Each drive wheel of a small robot that climbs wet windows needs an axle. Positions are along the axle, from the wheel's middle.

- The wheel's plastic hub is 15.6 mm long and centred at 0. A plastic gear, 5 mm wide with a 19.6 mm pitch circle, is centred at +20. Both are pushed on from the ends and must turn with the axle. Their bores will be made to suit it; their hubs are about 7 mm across.
- Two sintered bushes of 3 mm bore and 4 mm length have their inner faces at -8.1 and +22.9. They also locate the axle endways.
- The tyre carries up to 34 N.
- Torque from gear to wheel is 0.14 N m at work and 0.70 N m if the wheel jams.
- Water and detergent reach the wheel.
- Quantity: 200,000 a year.

Wheel and gear must share a torque through plastic hubs, so the middle of the axle is a hexagon, 3.5 mm across flats. It needs no key or knurl, and both hubs press onto it from either end.

The hexagon runs from -8 to +22.8, 0.1 mm short of each bush, and its ends are the shoulders that locate the axle. The journals are 2.96 mm across, which gives 0.04 mm of play. They are 4.6 mm long and pass through the bushes by 0.5 mm.

With 34 N on the wheel, the bending moment is 34 x 10.1 x 24.9 / 35 = 244 N mm, or 55 MPa in the hexagon. A jam adds about 86 MPa of shear, and 0.70 N m / 9.8 mm = 71 N on the gear's teeth, which bends the axle there by about 67 MPa. Stainless 304 carries this and stands the water.

At 200,000 a year the axle is turned on sliding-head automatic lathes from drawn stainless hexagon bar, 3.5 mm across flats. The flats stay as drawn; only the journals, their shoulders and the end chamfers are cut. Cold heading from wire would not fill the hexagon's corners over 30.8 mm, nor hold the journals to the hundredths of a millimetre that their play asks for.

The model, in CadQuery:

```python
"""Axle. A hexagon, which drives the wheel, between two journals."""

import math
import cadquery as cq

RUN = 0.04  # play of a journal in its bush
JOURNAL_D = 3
AXLE_AF, AXLE_FROM, AXLE_TO, AXLE_END = 3.5, -8, 22.8, 4.6


def chamfered_rod(d, z0, z1, size=0.3):
    return (
        cq.Workplane("XY", origin=(0, 0, z0))
        .circle(d / 2)
        .extrude(z1 - z0)
        .faces("<Z or >Z")
        .edges()
        .chamfer(size)
    )


hexagon = (
    cq.Workplane("XY", origin=(0, 0, AXLE_FROM))
    .polygon(6, AXLE_AF / math.cos(math.pi / 6))
    .extrude(AXLE_TO - AXLE_FROM)
)

axle = chamfered_rod(JOURNAL_D - RUN, AXLE_FROM - AXLE_END, AXLE_TO + AXLE_END).union(hexagon)

result = axle
```
